- What it does: it carries the sagging lower run of a cable chain beside a palletiser's arm while the trolley is drawn in.
- Datum: the rear edge of the tray's support, a 60 mm square steel tube across the arm. Lengths run toward the arm's tip. The tube is the only support.
- The chain is 100 mm wide. Its straight underside is 62.5 mm above the tube's top. It needs support up to 960 mm, and beyond that it arrives sagging and must not catch.
- A sheet-steel ramp, 135 mm wide, stands on the tray at 73 mm. Its 30 mm post stands at 425 mm, beside the chain.
- The trolley runs past between tray and arm. Its nearest screw heads pass 155.8 mm from the tube's free end, and the plate that tows the chain passes 54.5 mm above the tube's top.
- Load: about 80 N, acting 450 mm from the support, while the arm lifts and swings.
- 60 a year.

The tray sticks out more than a metre from one tube, so stiffness decides. A flat 3 mm strip, 150 mm wide, would sink about 35 mm under 80 N at 450 mm. With 47 mm flanges bent down it sinks about 0.1 mm. So it is a channel of 3 mm S235, laser-cut, bent and welded to the tube by its flanges.

The 47 mm flanges also set the height. The upper face lies 15.5 mm below the straight chain, which touches it only when it sags. The plate that tows the chain clears it by 7.5 mm. With the flanges down, that face is smooth.

The width of 150 mm holds the chain and the ramp's post side by side. Flush with the tube's free end, the tray leaves 5.8 mm to the trolley's screw heads, so it is welded on parallel to the arm within 2 mm over its length.

The flanges end at 975 mm. Past them the web runs on, 135 mm wide, for 20 mm and is then bent down by 15° over 155 mm. The tip lies 40 mm lower, so a sagging link meets a slope and not an edge.

CAD program (FreeCAD, mm):

```python
"""Chain tray. Its end is bent down, so that the sagging chain rides up on it.

y = 0 is the rear edge of the supporting tube, x = 0 the tray's middle, and z = 0 its upper face, 47 above the tube.
OUTRIGGER_Y, TRAY_X and TRAY_END are measured from the palletiser's slewing axis.
"""

import math
import FreeCAD as App
import Part
from FreeCAD import Vector

OUTRIGGER = 60
OUTRIGGER_Y = 255
TRAY_X, TRAY_END, TRAY_H, TRAY_T = (-140, 10), 1200, 47, 3
LIP_W, LIP_FLAT, LIP_L, LIP_ANGLE = 135, 20, 155, 15  # the tray's lead-in


def polar(radius, angle):
    return radius * math.cos(math.radians(angle)), radius * math.sin(math.radians(angle))


def bent_section(points, thickness, normal, radius=None):
    """Section of bent sheet. One face runs through the points, and the metal lies on their left."""
    radius = radius or thickness
    near = list(points)
    ways = [(b - a).normalize() for a, b in zip(near, near[1:])]
    lefts = [normal.cross(w) for w in (ways[0], *ways, ways[-1])]
    far = [p + (a + b) * (thickness / (1 + a.dot(b))) for p, a, b in zip(near, lefts, lefts[1:])]

    near_radii, far_radii = [0] * len(near), [0] * len(far)
    for k in range(1, len(near) - 1):
        if ways[k - 1].cross(ways[k]).dot(normal) > 0:
            near_radii[k], far_radii[k] = radius + thickness, radius
        else:
            near_radii[k], far_radii[k] = radius, radius + thickness

    corners, radii = near + far[::-1], near_radii + far_radii[::-1]
    edges, last = [], corners[0]
    for before, p, after, r in zip(corners, corners[1:], corners[2:] + corners[:1], radii[1:]):
        if r:
            a, b = (before - p).normalize(), (after - p).normalize()
            half_bend = (math.pi - a.getAngle(b)) / 2
            start, end = p + a * (r * math.tan(half_bend)), p + b * (r * math.tan(half_bend))
            middle = p + (a + b).normalize() * (r / math.cos(half_bend) - r)
            edges += [Part.LineSegment(last, start).toShape(), Part.Arc(start, middle, end).toShape()]
            last = end
        else:
            edges.append(Part.LineSegment(last, p).toShape())
            last = p
    edges.append(Part.LineSegment(last, corners[0]).toShape())
    return Part.Face(Part.Wire(edges))


half, length = (TRAY_X[1] - TRAY_X[0]) / 2, TRAY_END - OUTRIGGER_Y + OUTRIGGER / 2
knee, (ahead, down) = length + LIP_FLAT, polar(LIP_L, -LIP_ANGLE)

tray = bent_section(
    [Vector(half, 0, -TRAY_H), Vector(half, 0, 0), Vector(-half, 0, 0), Vector(-half, 0, -TRAY_H)],
    TRAY_T, Vector(0, -1, 0)).extrude(Vector(0, length, 0))
lip = bent_section(
    [Vector(-LIP_W / 2, knee + ahead, down), Vector(-LIP_W / 2, knee, 0), Vector(-LIP_W / 2, length, 0)],
    TRAY_T, Vector(1, 0, 0)).extrude(Vector(LIP_W, 0, 0))

result = tray.fuse(lip).removeSplitter()
Part.show(result)
```
